A motor and auger frame hangs from a trolley and swings a few degrees as the grain pushes it. This part is the axis of that swing.

- Frame: a channel 150 mm wide outside with 4 mm sides and a 16.05 mm hole in each. Its sides must not be squeezed together.
- Trolley: two bronze bushes, 16.1 mm bore and 25 mm long, their outer ends 70.5 mm from the middle.
- Load: up to 1.7 kN across the axis, shared by both bushes.
- Motion: up to 7°, many times a day.
- Must be removable from one side for service, with ordinary spanners.
- Damp, dusty air, -30 to 60 °C.
- Quantity: three per machine, 450 a year.

The channel's holes fix the shank at 16 mm. Each end carries 850 N about 15 mm from the channel's side, which is 12.8 N m, or 32 MPa in a 16 mm pin. Bush pressure is 850 / (16 × 25) = 2.1 MPa. Strength is ample, and C45 wears well against bronze.

I turn the pin from 24 mm hexagon bar, so the 8 mm head is ready for a spanner without milling. The shank is 150 mm long, equal to the channel's width, and ends in a 2 mm shoulder round an M12 thread. The nut's washer seats on that shoulder, so that tightening doesn't draw the channel's sides on to the bushes. A thread cut right up to a shoulder leaves about two pitches, 3.5 mm, unfinished, and the washer covers only 2.5 mm, so the nut would bind about 1 mm short. The thread therefore runs out in a relief groove at the shoulder, 9.4 mm in diameter and 2.7 mm wide, and the nut clamps the washer.

The threaded end is 21 mm long, groove included. A washer and a lock nut use about 17 mm of it. The pin is zinc plated and draws out from the head's side.

The model, in CadQuery:

```python
"""Pivot pin. z = 0 is the underside of its head, and the shank hangs below; the middle of the channel is at z = -75."""

import math

import cadquery as cq

RELIEF = {10: (7.7, 2.3), 12: (9.4, 2.7)}  # diameter and width of a thread's relief groove
PIVOT_D = 16
PIVOT_AF = 24
PIVOT_HEAD = 8
PIVOT_TAIL = 21
DECK_W = 150

af = PIVOT_AF
head = PIVOT_HEAD
d = PIVOT_D
length = DECK_W
tail = PIVOT_TAIL

thread = 12
root, width = RELIEF[thread]
tip_chamfer = 1
shoulder_chamfer = 0.4

shank = (
    cq.Workplane("XZ")
    .polyline([
        (0, 0),
        (0, -length - tail),
        (thread / 2 - tip_chamfer, -length - tail),
        (thread / 2, -length - tail + tip_chamfer),
        (thread / 2, -length - width),
        (root / 2, -length - width),
        (root / 2, -length),
        (d / 2 - shoulder_chamfer, -length),
        (d / 2, -length + shoulder_chamfer),
        (d / 2, 0),
    ])
    .close()
    .revolve(360, (0, 0), (0, 1))
)

result = (
    cq.Workplane("XY")
    .polygon(6, af / math.cos(math.pi / 6))
    .extrude(head)
    .union(shank)
)
```
